One corner of the cart's side needs a cover panel that also carries the emergency stop button.

Sizes are from the cart's middle and from the floor. The next panel ends at 516.5 mm. The cart's end is at 1,524 and the deck's top at 643. The lower edge is 379 as far as 1,153, then 76 to the end. The flat frame behind is tapped M5 at height 609 (543, 988, 1,429), height 404 (543, 861, 1,178), at 1,178/101, and at 1,492 (101, 323, 545).

The button is a standard 22 mm type, centred at 1,337/379, between posts 264 mm apart. Guard strips stand 51 mm to each side of it, on M4 screws 28 mm above and below its centre. A cover behind it takes M5 screws 52 mm above and below. People will hit the button hard.

The frame is flat, so the panel can be flat too: one L-shaped laser blank with no bends. The button sits about midway between two posts with nothing behind it, so the sheet must take the blow. I use 3 mm S235.

The outline starts at 517.5, leaving a 1 mm seam, and follows the step down at 1,153. Outer corners are rounded 9 mm, with 16 mm at the deck's end. The inner corner of the L has a 3 mm radius instead of a sharp notch.

Ten 5.5 mm holes take the M5 frame screws, with only 0.25 mm of play each way. A welded frame can stray by 1 mm or more, so holes tapped before welding would miss the panel's. I therefore ask the frame's designer to leave these ten holes out of the tubes until the frame is welded. Then the bare panel is clamped on, the ten holes are spotted through it, and the frame is drilled 4.2 mm and tapped M5. The button gets the standard 22.3 mm hole, with four 4.5 mm holes round it for the guards and two of 5.5 for the cover. All are cut in the same pass as the outline, so they stay true to each other. Powder coat finishes it.

CAD program (CadQuery, mm):

```python
"""Stop skin."""

import cadquery as cq

BED_L = 3048
DECK_Z = 643
SKIN_T, SKIN_R, SKIN_CORNER_R = 3, 9, 16
SKIRT_Z, BOX_Z, BOX_X = 379, 76, 1153  # lower edges of skirt and end boxes; inner face of a box
SEAM_X, SEAM_GAP = 517, 1
PANEL_SCREW = 5  # M5 for deck, skins and cable clips: a tapped wall is one diameter thick
RAIL = (50, 50, 5, 10)  # tubes: wide, high, wall, corner radius
FRAME_X = BED_L / 2 - 7
RAIL_W = RAIL[0]
CORNER_X, INNER_X = FRAME_X - RAIL_W / 2, BOX_X + RAIL_W / 2
SILL_Z, SKIRT_RAIL_Z = BOX_Z + RAIL_W / 2, SKIRT_Z + RAIL_W / 2
SKIN_SEAM_SCREW = 26
TOP_ROW_Z, POST_ROW_Z = 609, (SILL_Z, 323, 545)
TOP_ROW_X, SKIRT_ROW_X = (988, 1429), 861
L_SKIN_SCREWS = ([(x, TOP_ROW_Z) for x in (SEAM_X + SKIN_SEAM_SCREW, *TOP_ROW_X)] + [(x, SKIRT_RAIL_Z) for x in (SEAM_X + SKIN_SEAM_SCREW, SKIRT_ROW_X, INNER_X)]
                 + [(INNER_X, SILL_Z)] + [(CORNER_X, z) for z in POST_ROW_Z])
STOP_X, STOP_Z = -1337, 379
GUARD_X = 51
GUARD_SCREW_Z = 28
COVER_SCREW_Z = 52
CLEAR = {4: 4.5, 5: 5.5, 6: 6.6, 8: 9, 10: 11, 12: 13.5, 16: 17.5}  # ISO 273 clearance holes


def plate(points, thickness):
    """A plate through (x, y, radius) points; the radius rounds that corner."""
    body = cq.Workplane("XY").polyline([p[:2] for p in points]).close().extrude(thickness)
    for x, y, radius in points:
        body = body.edges("|Z").edges(cq.selectors.NearestToPointSelector((x, y, thickness / 2))).fillet(radius)
    return body


def make_corner_skin():
    seam = SEAM_X + SEAM_GAP / 2
    skin = plate([(seam, SKIRT_Z, SKIN_R), (BOX_X, SKIRT_Z, 3), (BOX_X, BOX_Z, SKIN_R), (BED_L / 2, BOX_Z, SKIN_R), (BED_L / 2, DECK_Z, SKIN_CORNER_R), (seam, DECK_Z, SKIN_R)], SKIN_T)
    # the welded frame is spotted through these, then drilled 4.2 and tapped M5
    return skin.pushPoints(L_SKIN_SCREWS).circle(CLEAR[PANEL_SCREW] / 2).cutThruAll()


def make_stop_skin():
    return (
        make_corner_skin()
        .pushPoints([(-STOP_X, STOP_Z)]).circle(22.3 / 2).cutThruAll()  # IEC 60947-5-1 panel hole
        .pushPoints([(-STOP_X + a * GUARD_X, STOP_Z + b * GUARD_SCREW_Z) for a in (-1, 1) for b in (-1, 1)])
        .circle(CLEAR[4] / 2).cutThruAll()
        .pushPoints([(-STOP_X, STOP_Z + b * COVER_SCREW_Z) for b in (-1, 1)])
        .circle(CLEAR[5] / 2).cutThruAll()
    )


result = make_stop_skin()
```
